- Drives and carries one rear wheel of a powered wheelchair.
- Positions along the axis, in mm from the gearbox's mounting face, outward: bearing 6003 (bore 17) at 2 to 12; gear, bore 20, at 14 to 39; bearing 6203 (bore 17) at 39 to 51; hardened seal sleeve, bore 17, at 51 to 61; wheel hub, bore 17, at 61 to 90.
- The hub must come off for service. A plate held by an M8 screw clamps it from outside.
- Torque: 60 N m peak, both ways.
- Wheel: 950 N upward in a plane at 63, with 285 N sideways at the tyre's 197 mm radius.
- Grease inside the box, damp outside.
- Make 2 a year.

With 17 mm bores at both bearings and the hub, strength has to come from the steel. The side force at the tyre bends the shaft by 285 × 0.197 = 56 N m. Where the hub's keyseats begin, about 309 mm³ of section modulus is left, so that is 180 MPa, reversing every turn and with torque on top. I choose 42CrMo4, bought quenched and tempered to at least 1000 MPa tensile strength, turned and then ground on its seats.

The inside corner at 38.5, where the gear seat drops to 17 mm, has a 0.5 mm radius. The upward load adds 950 × 0.018 = 17 N m at the middle of the outer bearing, which makes 73 N m there and 61 N m at the corner. That is 126 MPa, and a sharp corner would raise it about threefold, to some 380 MPa, where this steel bears only about 400 MPa in endless reversals. The radius brings the peak down to about 265 MPa, and ends at 39, clear of the bearing.

One 5 mm key would press on the hub at about 176 MPa under peak torque. Two opposite keys halve that. The gear has a 6 × 22 key on its larger seat.

A 23 mm collar from 12 to 14 locates the inner bearing on one side and the gear on the other. Bearing seats are 17.01 mm and the gear seat 20.02 mm, for pressing; the hub end is 16.98 mm, so the hub slides off. That end is bare steel in the damp, where rust would hold the hub, so I have it coated with waterproof grease each time before the hub goes on. The grease stays out of the M8 thread, whose screw is set with threadlocker. The shaft stops at 89, 1 mm inside the hub, so the M8 screw clamps the hub and not the shaft's end.

CAD program (build123d, mm):

```python
"""Axle."""

from collections import namedtuple
from build123d import *

UP = (Align.CENTER, Align.CENTER, Align.MIN)
HUB_L = 33
HUB_RECESS = 4
CASE_FLOOR = 12
CASE_H = 39
LID_H = 21
INNER_BEARING = (17, 35, 10)
AXLE_D, AXLE_SEAT_D, AXLE_COLLAR_D, AXLE_COLLAR, AXLE_THREAD = 17, 20, 23, 2, 22
SEAT_PRESS = 0.01
GEAR_PRESS = 0.02
HUB_PLAY = 0.02  # greased at assembly, so that the hub comes off again
SHOULDER_R = 0.5  # in the corner where the gear seat ends; it stops short of the outer bearing
GEAR_GAP = 1
AXLE_SEAT_Z = (CASE_FLOOR + AXLE_COLLAR, CASE_H - GEAR_GAP / 2)
HUB_Z = CASE_H + LID_H + 1
AXLE_START, AXLE_END = CASE_FLOOR - INNER_BEARING[2], HUB_Z + HUB_L - HUB_RECESS - 1
Key = namedtuple("Key", "width length z shaft seat way")  # DIN 6885 A: its middle, and the depths in shaft and hub
GEAR_KEY = Key(6, 22, 26, AXLE_SEAT_D, 3.5, 2.8)
HUB_KEY = Key(5, 25, 75, AXLE_D, 3, 2.3)
HUB_KEY_TURNS = (0, 180)


def pockets(points, d, low, high, mode=Mode.SUBTRACT):
    """Upright rounds from low to high at each of the points."""
    with Locations(*[(x, y, low) for x, y in points]):
        Cylinder(d / 2, high - low, align=UP, mode=mode)


def turned(*outline):
    """A body of revolution about z, from its (radius, z) outline."""
    with BuildPart() as part:
        with BuildSketch(Plane.XZ):
            with BuildLine():
                Polyline(*outline, close=True)
            make_face()
        revolve(axis=Axis.Z)
    return part.part


def keyseat(key):
    """The pocket for a key, on the shaft's +x side."""
    with BuildPart() as seat:
        with BuildSketch(Plane.YZ.offset(key.shaft / 2 - key.seat)):
            with Locations((0, key.z)):
                SlotOverall(key.length, key.width, rotation=90)
        extrude(amount=key.width)
    return seat.part


r, seat, end, collar, c = (AXLE_D + SEAT_PRESS) / 2, (AXLE_SEAT_D + GEAR_PRESS) / 2, (AXLE_D - HUB_PLAY) / 2, AXLE_COLLAR_D / 2, 0.6
low, high = AXLE_SEAT_Z
with BuildPart() as shaft:
    add(turned((0, AXLE_START), (r - c, AXLE_START), (r, AXLE_START + c), (r, CASE_FLOOR), (collar, CASE_FLOOR), (collar, low), (seat, low), (seat, high), (r, high), (r, HUB_Z), (end, HUB_Z), (end, AXLE_END - c), (r - c, AXLE_END), (0, AXLE_END)))
    fillet(shaft.edges().filter_by(GeomType.CIRCLE).sort_by_distance((r, 0, high))[0], SHOULDER_R)
    pockets([(0, 0)], 8, AXLE_END - AXLE_THREAD, AXLE_END)
    add([keyseat(GEAR_KEY), *[Rot(0, 0, turn) * keyseat(HUB_KEY) for turn in HUB_KEY_TURNS]], mode=Mode.SUBTRACT)

result = shaft.part
```
